- Holds the hydraulic motor that turns a forging manipulator's tong spindle through spur gears; 20 a year.
- Datum: spindle axis.
- Sides: two 25.4 mm carrier plates, 172 mm deep, with inner faces 460 mm apart. On each, three M10 × 45 bolts at heights −55, 0 and +55 mm, and two 8 mm dowels at ±28 mm.
- Spindle: 142 mm in diameter where it passes.
- Motor: axis 288 mm above the datum, spigot 100 mm, flange 250 mm, six M12 bolts on 216 mm, one straight up.
- The gears turn 20 mm in front of the plate.
- Load: 1,150 N m at the motor, 3.45 kN m about the spindle; it reverses often. The teeth also push the motor 16 kN sideways and 5.8 kN up.
- Hot scale, shock from the hammer.

The gears mesh properly only if the motor's bore sits 288 mm from the spindle axis and stays there. So the spigot bore is machined to H7, and two dowel holes in each edge fix the plate once it has been lined up.

The torque over 460 mm and half the upward push load the worse edge with 10.4 kN, or 3.5 kN a bolt; the sideways push adds up to 5.3 kN of pull. A 19 mm plate has room for M10 threads in its edge, 23 mm deep, with over 4 mm of steel beside them.

The outline follows the load: full width between the carrier sides, then tapering to a radius of 135 round the motor, 10 mm more than its flange. Below, it is rounded about the spindle's hole. That hole is 152 mm, 5 mm clear all round.

S355 is laser-cut to shape. Two 8.5 mm holes clamp the plate to the mill's table for boring.

CAD program (CadQuery, mm):

```python
"""Motor plate."""

import math
import cadquery as cq

T19 = 19.05
SIDES = (-1, 1)  # near, far
PITCH = {10: 1.5}
CLAMP_HOLE = 8.5  # two of them hold a wide plate on the mill's table
SMALL_DOWEL = 8
CARRIER_Y = 230
CARRIER_H = 172
PLATE_DOWEL_Z = 28
GEAR_SEAT = 150
MODULE = 6
GEAR_TEETH = 72
PINION_TEETH = 24
MOTOR_CIRCLE = 216
MOTOR_RISE, MOTOR_SPIGOT = MODULE * (GEAR_TEETH + PINION_TEETH) / 2, 100
FOOT_R, HEAD_R = 100, 135


def touch(corner, centre, r, side):
    """The point where a line from a corner touches a circle; side is 1 anticlockwise of the corner, -1 clockwise."""
    dx, dy = corner[0] - centre[0], corner[1] - centre[1]
    angle = math.atan2(dy, dx) + side * math.acos(r / math.hypot(dx, dy))
    return centre[0] + r * math.cos(angle), centre[1] + r * math.sin(angle)


def turned(*points):
    """A turned piece about Z, from (diameter, z)."""
    return cq.Workplane("XZ").polyline([(d / 2, z) for d, z in points]).close().revolve(360, (0, 0), (0, 1)).val()


def tapped(d, depth):
    """A blind tapped hole down from z = 0, with the rest of its tap drill."""
    core = d - PITCH[d]
    drilled = depth + 2.5 * PITCH[d]
    return turned((0, 0), (0, -drilled - 0.3 * core), (core, -drilled), (core, -depth), (d, -depth), (d, 0))


def drilled(d, depth):
    """A blind hole down from z = 0, with the drill's point."""
    return turned((0, 0), (0, -depth - 0.3 * d), (d, -depth), (d, 0))


PLATE_HOLES = (-55, 0, 55)
PLATE_DOWELS = [z * PLATE_DOWEL_Z for z in SIDES]
MOTOR_PLATE_CLAMPS = [(s * 130, 90) for s in SIDES]


def make_motor_plate():
    foot_x, foot_y = touch((CARRIER_Y, -CARRIER_H / 2), (0, 0), FOOT_R, -1)
    head_x, head_y = touch((CARRIER_Y, CARRIER_H / 2), (0, MOTOR_RISE), HEAD_R, 1)
    wall = (
        cq.Workplane("XY")
        .moveTo(-CARRIER_Y, -CARRIER_H / 2)
        .lineTo(-foot_x, foot_y)
        .threePointArc((0, -FOOT_R), (foot_x, foot_y))
        .lineTo(CARRIER_Y, -CARRIER_H / 2)
        .lineTo(CARRIER_Y, CARRIER_H / 2)
        .lineTo(head_x, head_y)
        .threePointArc((0, MOTOR_RISE + HEAD_R), (-head_x, head_y))
        .lineTo(-CARRIER_Y, CARRIER_H / 2)
        .close()
        .extrude(T19)
    )
    wall = (
        wall.faces(">Z")
        .workplane(origin=(0, 0, T19))
        .hole(GEAR_SEAT + 2)
        .pushPoints(MOTOR_PLATE_CLAMPS)
        .hole(CLAMP_HOLE)
        .center(0, MOTOR_RISE)
        .hole(MOTOR_SPIGOT)  # H7 for the motor's spigot
        .polarArray(MOTOR_CIRCLE / 2, 30, 360, 6)
        .hole(12)
    )
    for holes, tool in ((PLATE_HOLES, tapped(10, 23)), (PLATE_DOWELS, drilled(SMALL_DOWEL, 18))):
        for s in SIDES:
            for y in holes:
                edge = cq.Plane(origin=(s * CARRIER_Y, y, T19 / 2), xDir=(0, 1, 0), normal=(s, 0, 0))
                wall = wall.cut(tool.moved(cq.Location(edge)))
    return wall


result = make_motor_plate()
```
